Tools bolt to this rotating end of a robot's wrist: they need a 62 mm spigot 5 mm high, a 50 mm bore, and eight M4 threads and a 4 mm pin on a 56 mm circle. Measured back from the spigot's end, a 100 mm lip seal runs at 7 to 11 mm, a crossed roller bearing of 100 mm bore sits at 14 to 22 mm with its clamp ring behind it, a C-spring and a loose gear ring of 59 mm bore at 29 to 39 mm, a shrunk gear of 55.5 mm bore at 39 to 45 mm, and a 55 mm lip seal at 46 to 51 mm. One end of the C-spring pushes on a 2.5 mm pin, which is pressed 5 mm deep into the shoulder ahead of the spring, 32.1 mm from the axis. The flange carries 360 N acting 50 mm ahead of it and 20 N·m of torque, in coolant splash, and 1,500 are made a year.

The tool pattern decides the material. Between the 50 mm bore and the 62 mm spigot there are 6 mm of wall, and an M4 thread leaves 1 mm on each side. Aluminium threads would soon strip there, so I turn the flange from heat-treated 42CrMo4 hollow bar.

The diameters step down towards the rear, so bearing, clamp, spring and gears all go on from that end. A 104 mm collar stops the bearing. Its seat is 0.15 mm shorter than the ring, so that the clamp, held by six M3 screws, bears on the ring.

The gear's seat is 55.58 mm, 0.08 mm over the gear's bore. The shrink fit presses with about 21 MPa and puts some 225 MPa into the 2.8 mm wall beneath, a second reason for strong steel.

Seal tracks and the seats of gear and bearing are ground; zinc plating protects the tool face. The M4 threads are 8 mm deep, 3 mm of that below the spigot.

The model, in CadQuery:

```python
"""Tool flange.

It stands on its rear end at z = 0, with the spigot's end up at z = 51. The x sizes below run forward from the wrist's bend axis, and put the spigot's end at x = 100.
"""

import math
import cadquery as cq

FLANGE_X = 100
BORE = 50
LEAD_IN = 0.5
PLAY = 0.04  # off the diameter of a pilot
TIGHT = 0.08
PINCH = 0.15  # a seat is this much shorter than the ring in it, so that the clamp bears on the narrowest ring too
PITCH = {3: 0.5, 4: 0.7}
DRILL_POINT = 140

FLANGE_GEAR_FACE = 6
SCISSOR_GAP = 0.05
PIN_SEAT = 5
SCISSOR_BORE, SCISSOR_WIDTH, SCISSOR_PIN, SCISSOR_PIN_R, SCISSOR_WIRE = 59, 4, 2.5, 32.1, 5.5
FLANGE_BEARING = (100, 116, 8)
FLANGE_SEAL = (100, 110, 4)
BORE_SEAL = (55, 63, 5)
FLANGE_FACE = 95
CHAMBER_X = 54
WRIST_GEAR_X = 55
FLANGE_BEARING_X = 78
FLANGE_COLLAR_X = FLANGE_BEARING_X + FLANGE_BEARING[2]
RING_GEAR_BORE = 55.5
FLANGE_REAR, SPIGOT, TOOL_PCD = CHAMBER_X - BORE_SEAL[2], 62, 56
WRIST_GEAR_END = WRIST_GEAR_X + FLANGE_GEAR_FACE + SCISSOR_WIDTH
PIN_COLLAR_X = WRIST_GEAR_END + SCISSOR_WIRE + 2 * SCISSOR_GAP


def from_x(start, *steps):
    """Steps of (diameter, the x at which it ends), for a piece that begins at `start`."""
    return [(d, x - start) for d, x in steps]


OUTER = from_x(
    FLANGE_REAR,
    (BORE_SEAL[0], WRIST_GEAR_X),
    (RING_GEAR_BORE + TIGHT, WRIST_GEAR_X + FLANGE_GEAR_FACE),
    (SCISSOR_BORE - PLAY, PIN_COLLAR_X),
    (73, FLANGE_BEARING_X + PINCH),
    (FLANGE_BEARING[0], FLANGE_COLLAR_X),
    (104, FLANGE_COLLAR_X + 2),
    (FLANGE_SEAL[0], FLANGE_FACE),
    (SPIGOT - PLAY, FLANGE_X),
)
INNER = from_x(FLANGE_REAR, (BORE, FLANGE_X))


def stepped(steps, inward):
    """Corners (radius, height) along one side of a turned piece, with a lead-in on each outside corner that stands out by more than the lead-in, on steps over 1.6 long."""
    corners, start, cut = [], 0, LEAD_IN * inward
    radii = [d / 2 for d, _ in steps]
    for k, (d, end) in enumerate(steps):
        r, before, after = d / 2, radii[k - 1] if k else None, radii[k + 1] if k + 1 < len(steps) else None
        wide = end - start > 1.6
        corners += [(r - cut, start), (r, start + LEAD_IN)] if wide and (before is None or (r - before) * inward > LEAD_IN) else [(r, start)]
        corners += [(r, end - LEAD_IN), (r - cut, end)] if wide and (after is None or (r - after) * inward > LEAD_IN) else [(r, end)]
        start = end
    return corners


def point_length(d):
    return d / 2 / math.tan(math.radians(DRILL_POINT / 2))


def cutter(*steps):
    """A drill-pointed cutter of (diameter, depth) steps, going down from the origin."""
    profile, top = [(0, 1.5)], -1.5
    for d, depth in steps:
        profile += [(d / 2, -top), (d / 2, -depth)]
        top = depth
    profile.append((0, -top - point_length(steps[-1][0])))
    return cq.Workplane("XZ").polyline(profile).close().revolve(360, (0, 0), (0, 1)).val()


def tap(d, depth):
    return cutter((d, depth), (round(d - PITCH[d], 1), depth + 2 * PITCH[d]))


def drilled(spots, tool):
    """The tool set at every spot of a workplane."""
    return spots.eachpoint(lambda loc: tool.moved(loc), useLocalCoordinates=True)


def facing_up(x):
    return cq.Workplane("XY", origin=(0, 0, x - FLANGE_REAR))


def facing_down(x):
    return cq.Workplane(cq.Plane((0, 0, x - FLANGE_REAR), (1, 0, 0), (0, 0, -1)))


TOOL_TAPS = drilled(facing_up(FLANGE_X).polarArray(TOOL_PCD / 2, 22.5, 360, 8), tap(4, 8))
TOOL_PIN = drilled(facing_up(FLANGE_X).pushPoints([(0, TOOL_PCD / 2)]), cutter((4, 6), (3.8, 7)))
CLAMP_TAPS = drilled(facing_down(FLANGE_BEARING_X + PINCH).polarArray(88 / 2, 0, 360, 6), tap(3, 8))
COLLAR_PIN = drilled(facing_down(PIN_COLLAR_X).pushPoints([(SCISSOR_PIN_R, 0)]), cutter((SCISSOR_PIN, PIN_SEAT)))
# One of the two drilled marks that line up across a joint at its zero
FLANGE_WITNESS = drilled(facing_up(FLANGE_FACE).pushPoints([(0, -45)]), cutter((3, 1.5)))

flange = (
    cq.Workplane("XZ")
    .polyline(stepped(OUTER, 1) + stepped(INNER, -1)[::-1])
    .close()
    .revolve(360, (0, 0), (0, 1))
    .cut(TOOL_TAPS)
    .cut(TOOL_PIN)
    .cut(CLAMP_TAPS)
    .cut(COLLAR_PIN)
    .cut(FLANGE_WITNESS)
)

result = flange
```
